We have a disc brake that presses from one side only, and need the piece that reaches round the rim and backs the disc up.

Datum: the brake piston's axis and the disc face next to the piston. The disc is 15 mm thick and 320 across, and its centre is 136 mm from the piston's axis. A brake plate, 12 mm off that face, offers two holes for M8 screws of class 12.9, 56 mm outward of the axis and 10 mm to each side. The screws reach 13 mm past the plate.

On the far side goes a bonded lining, 40 mm across and 5 thick, with 0.3 mm of play. There, 90 mm are free over the disc, and a hub of 180 mm stands in its middle.

Springs press with 7 kN; the drag is 2.8 kN. Yearly need: 30.

Stiffness and a short path round the rim are what count. The rim passes 24 mm outward of the piston's axis, and the throat is at 36, which leaves 12 mm of air.

The arm behind the lining is 40 mm wide and 17.7 thick. At its root the springs give 7,000 x 36 / 2,090 = 121 MPa. It ends 20 mm inward of the axis, just behind the lining's edge and 26 mm short of the hub.

The upright part is 39 mm deep, from 36 to 75. Its outer edge props the piece against the brake plate, 19 mm beyond the screws, so each screw pulls 7 x 75 / 19 / 2 = 13.8 kN. A class 12.9 M8 holds that. The threads are 18 mm deep.

The drag is more than the screws can hold. It pulls sideways, 56 mm from the screws, and so turns the piece on the brake plate: each screw would have to hold 2.8 x 56 / 20 = 7.8 kN by friction, but tightened to 30 kN it holds only 0.15 x 30 = 4.5 kN. On screws alone, the piece would slip in its screw holes and could work the screws loose. So two hardened 8 mm dowels hold it, on its middle line, 44 and 66 mm outward of the axis and 12 mm deep in the piece. The inner one takes the most, 2.8 x 66 / 22 = 8.4 kN, or 167 MPa in shear, which it holds easily.

The dowels are 22 mm long and end 2 mm inside the plate, which is 12 thick, because the brake's body covers the inner one. There the inner one presses on its hole with 8,400 / (8 x 10) = 105 MPa, which mild steel bears. The plate's designer is asked for the two 8 mm holes, reamed through the plate and into the piece in one go, before the brake is screwed on.

C45 flat bar is sawn to length, and one milled step makes both throat and arm. It is then tapped, reamed together with its brake plate, and blackened; the two stay a pair.

The part in build123d (millimetres):

```python
"""Elbow calliper."""

from build123d import *

END_PLAY = 0.3
PITCH = {4: 0.7, 5: 0.8, 6: 1, 8: 1.25, 10: 1.5, 12: 1.75, 16: 2, 20: 2.5, 24: 3}
ELBOW_DISC_T = 15
BRAKE_Z = 24
BRAKE_PLATE_T = 12
LINING_T = 5
CALLIPER_W = 40
CALLIPER_SCREW_X = 56
DOWEL_D, DOWEL_DEPTH = 8, 12  # dowels 8 x 22, which end inside the brake plate
DOWN = (Align.CENTER, Align.CENTER, Align.MAX)


def outline(*corners):
    """Adds a polygon to the open sketch; a corner's third number is its radius."""
    Polygon(*[c[:2] for c in corners], align=None)
    for c in corners:
        if len(c) > 2:
            fillet(vertices().sort_by_distance((c[0], c[1], 0))[0], c[2])


def sink(d, depth):
    """A hole down from each open location."""
    Cylinder(d / 2, depth, align=DOWN, mode=Mode.SUBTRACT)


def tap(d, depth):
    """A blind thread down from each open location, drilled three pitches deeper."""
    sink(d, depth)
    sink(round(d - PITCH[d], 1), depth + 3 * PITCH[d])


CALLIPER_SCREWS = [(CALLIPER_SCREW_X, s * 10) for s in (-1, 1)]
CALLIPER_DOWELS = [(44, 0), (66, 0)]  # they take the drag
CALLIPER_TOP = BRAKE_Z - BRAKE_PLATE_T
CALLIPER_X, CALLIPER_THROAT, CALLIPER_BACK = (-20, 75), 36, 23


def calliper_step(disc):
    return -disc - END_PLAY - LINING_T


disc = ELBOW_DISC_T

low, step = -disc - CALLIPER_BACK, calliper_step(disc)
with BuildPart() as p:
    with BuildSketch(Plane.XZ):
        outline((CALLIPER_X[0], low), (CALLIPER_X[1], low), (CALLIPER_X[1], CALLIPER_TOP), (CALLIPER_THROAT, CALLIPER_TOP), (CALLIPER_THROAT, step), (CALLIPER_X[0], step))
    extrude(amount=CALLIPER_W / 2, both=True)
    with Locations(*[(x, y, CALLIPER_TOP) for x, y in CALLIPER_SCREWS]):
        tap(8, 18)
    with Locations(*[(x, y, CALLIPER_TOP) for x, y in CALLIPER_DOWELS]):
        sink(DOWEL_D, DOWEL_DEPTH)  # reamed together with the brake plate
        sink(DOWEL_D - 0.2, DOWEL_DEPTH + 3)  # the drill runs ahead of the reamer

result = p.part
```
